Where a drone's arm meets its cage, four things come together: an upright rib, two ends of a level hoop, and the spar from the arm. Design the joint. Distances are from the drone's middle, heights from the hoop's mid-plane.

- Rib: 3.2 mm thick, from 182.5 to 189.5 mm, with a 2.4 mm hole at 185.2 mm, 5.5 mm up, in an eye of 3.2 mm radius.
- Hoop ends: 7.5 mm wide out to 189.5 mm, 1.6 mm thick, each stopping 4.2 mm from the rib's middle, with 2.4 mm holes at 185.7 mm, 8.2 mm aside.
- Spar: 2 mm thick and 13 mm high, rising outward by 7 degrees. It ends at 180 mm, 4.4 mm down, with a 2.4 mm hole 5.5 mm before its end.

The 2.3 kg drone bumps into walls at up to 2 m/s, 4.6 J. The blow comes in through the rib and should reach the spar's end, not the screws. Nothing may stand out past 189.5 mm. 400 a year.

Rib and spar stand on edge in one upright plane, and the hoop lies level. That calls for two slots and a ledge, which sintered PA12 forms in one piece. The body is 8 mm wide, so it just fits between the hoop's ends. The rib has a 3.4 mm slot open to the outside, and the spar a 2.2 mm slot open to the inside. Both have flared mouths.

Between them, below the rib's eye, about 2 mm of nylon stands 0.1 mm behind the rib. A blow closes that gap, and another of 0.1 mm before the spar's end. In the middle of the 2.4 mm holes of rib and spar, the 2.2 mm screws would have only 0.1 mm of play too, and be struck at the same moment, with the scatter of sintering perhaps first. So the clip sets the rib's screw 0.15 mm further in, and the spar's 0.15 mm further out. This draws rib and spar 0.05 mm toward the nylon, half of each gap. Each screw then has the whole 0.2 mm of play in its hole against a blow, of which 0.15 mm is left when the other 0.05 mm of its gap is closed. The scatter may take that much before a screw is struck first; whether it stays within it is to be measured on the first clips. A larger shift would leave the screws too little room to enter: at 0.15 mm, scatter of more than 0.05 mm the other way already makes them press rib or spar against the nylon. Whether they still go in easily is to be tried on the same clips. How much of the 4.6 J the joint bears is to be tested.

Wings 22 mm wide support the hoop's ends from below and take their screws. Each cross screw has clearance in one cheek and a 1.7 mm pilot in the other. A boss 2.1 mm high lengthens the rib screw's thread to 4.4 mm, two diameters, and hides the tip.

The part in build123d (millimetres):

```python
"""Spar clip."""

import math
from build123d import *

UP = (Align.CENTER, Align.CENTER, Align.MIN)
DOWN = (Align.CENTER, Align.CENTER, Align.MAX)
OUT = (Align.MIN, Align.CENTER, Align.CENTER)
ALONG_Y = Rot(-90, 0, 0)
PILOT = 1.7
CLEAR_2 = 2.4
PLAY = 0.2  # between sintered pieces and what they hold
LEAD_IN = 0.4  # chamfer at the mouth of slots, forks and bores
CAGE_R, HOOP_W, HOOP_T = 189.5, 7.5, 1.6
HOOP_SCREW_R = 185.7
HOOP_SCREW_Y = 8.2
RIB_R, RIB_W, RIB_EYE = 186.25, 4.5, 3.2
RIB_T = 3.2
RIB_DEEP = 1.5
RIB_SCREW_R = 185.2
RIB_SCREW_Z = 5.5
RIB_SLOT = RIB_T + PLAY
CLIP_IN, CLIP_W, CLIP_Z, CLIP_WING = 179, 8, (-6.5, 10.5), (11, 5.5)
SCREW_BOSS = (2.6, 2.1)  # radius and height: it gives a fork's cross screw two diameters of thread, and hides its tip
RIB_SEAT = 3.4  # from a fork's middle to the sunk seat of a rib's screw
WHEELBASE, DIHEDRAL, POD_Z, ROTOR_TIP = 238, 7, -12.5, 41
POD_R = WHEELBASE / 2 - ROTOR_TIP * math.sin(math.radians(DIHEDRAL))
ARM = Pos(POD_R, 0, POD_Z) * Rot(0, -DIHEDRAL, 0)  # x runs out along the arm, z along the rotor axes
SPAR_X = (-70, 66.5)
SPAR_T = 2
SPAR_SCREW_X = 61
SCREW_SHIFT = 0.15  # of the cross screws from the middle of the rib's hole (inward) and the spar's (outward), so that a blow closes the gaps before it reaches them


def polar(radius, angle):
    return radius * math.cos(math.radians(angle)), radius * math.sin(math.radians(angle))


def turned(angle):
    return Rot(0, 0, angle)


def flare(gap, height):
    """Cutter for the lead-in of a slot whose mouth lies on x = 0 and faces +x."""
    with BuildPart() as cutter:
        with BuildSketch():
            Polygon((-LEAD_IN, -gap / 2), (LEAD_IN, -gap / 2 - 2 * LEAD_IN), (LEAD_IN, gap / 2 + 2 * LEAD_IN), (-LEAD_IN, gap / 2), align=None)
        extrude(amount=height / 2, both=True)
    return cutter.part


HOOP_SCREW_ANGLE = math.degrees(math.asin(HOOP_SCREW_Y / HOOP_SCREW_R))


def cross_hole(width):
    """Cutter for a thread-forming screw along z through a fork: clearance in the +z cheek, pilot in the other."""
    with BuildPart() as cutter:
        Cylinder(PILOT / 2, width + 3 * SCREW_BOSS[1])
        Cylinder(CLEAR_2 / 2, width, align=UP)
        with Locations((0, 0, width / 2)):
            Cylinder(2.3, 4, align=UP)
    return cutter.part


def screw_boss():
    with BuildPart() as boss:
        Cylinder(SCREW_BOSS[0], CLIP_W / 2 + SCREW_BOSS[1], align=DOWN)
        fillet(boss.edges().group_by(Axis.Z)[0], 0.6)
    return boss.part


def rib_socket(z):
    """Cutter for the slot and the cross screw that hold a rib on the x axis."""
    with BuildPart() as cutter:
        with Locations((RIB_SCREW_R - RIB_EYE - PLAY, 0, z)):
            Box(12, RIB_SLOT, 60, align=OUT)
        with Locations((CAGE_R - PLAY, 0, z)):
            add(flare(RIB_SLOT, 60))
        with Locations(Pos(RIB_SCREW_R - SCREW_SHIFT, 0, z) * ALONG_Y):
            add(cross_hole(2 * RIB_SEAT))
    return cutter.part


with_spar = True

with BuildPart() as part:
    inner, low = (CLIP_IN - 9, CLIP_Z[0] - 5) if with_spar else (CLIP_IN, CLIP_Z[0])
    with BuildSketch(Plane.XZ) as side:
        Polygon((inner, low), (CAGE_R - 0.2, low), (CAGE_R - 0.2, CLIP_Z[1]), (CLIP_IN + 1.5, CLIP_Z[1]), (inner, 2.5), align=None)
        fillet(side.vertices(), 2.5)
    extrude(amount=CLIP_W / 2, both=True)
    fillet([e for f in part.faces().filter_by(Axis.Y) for e in f.edges()], 1)
    with BuildSketch(Plane.YZ.offset(CAGE_R - HOOP_W + 0.2)) as wings:
        with Locations((0, -HOOP_T / 2)):
            Rectangle(2 * CLIP_WING[0], CLIP_WING[1], align=(Align.CENTER, Align.MAX))
        fillet(wings.vertices().group_by(Axis.Y)[0], 1.5)
    extrude(amount=HOOP_W - 0.7)
    with Locations(*[(*polar(HOOP_SCREW_R, side * HOOP_SCREW_ANGLE), 0) for side in (1, -1)]):
        Cylinder(PILOT / 2, 20, mode=Mode.SUBTRACT)
    with Locations(Pos(RIB_SCREW_R - SCREW_SHIFT, 0, RIB_SCREW_Z) * ALONG_Y, *[ARM * Pos(SPAR_SCREW_X + SCREW_SHIFT, 0, 0) * ALONG_Y] * with_spar):
        add(screw_boss())
    add(rib_socket(RIB_SCREW_Z), mode=Mode.SUBTRACT)
    if with_spar:
        # Under its eye the rib is backed, so that a blow can pass through the nylon into the spar's end
        with Locations((RIB_R - RIB_W / 2 - RIB_DEEP - PLAY / 2, 0, low)):
            Box(RIB_EYE, CLIP_W / 2, RIB_SCREW_Z - RIB_EYE - PLAY - low, align=(Align.MAX, Align.CENTER, Align.MIN))
        with Locations(ARM * Pos(SPAR_X[1] + 0.1 - 10, 0, 0)):
            Box(20, SPAR_T + PLAY, 40, mode=Mode.SUBTRACT)
        with Locations(Pos(inner, 0, 0) * turned(180)):
            add(flare(SPAR_T + PLAY, 40), mode=Mode.SUBTRACT)
        with Locations(ARM * Pos(SPAR_SCREW_X + SCREW_SHIFT, 0, 0) * ALONG_Y):
            add(cross_hole(CLIP_W), mode=Mode.SUBTRACT)

result = part.part
```
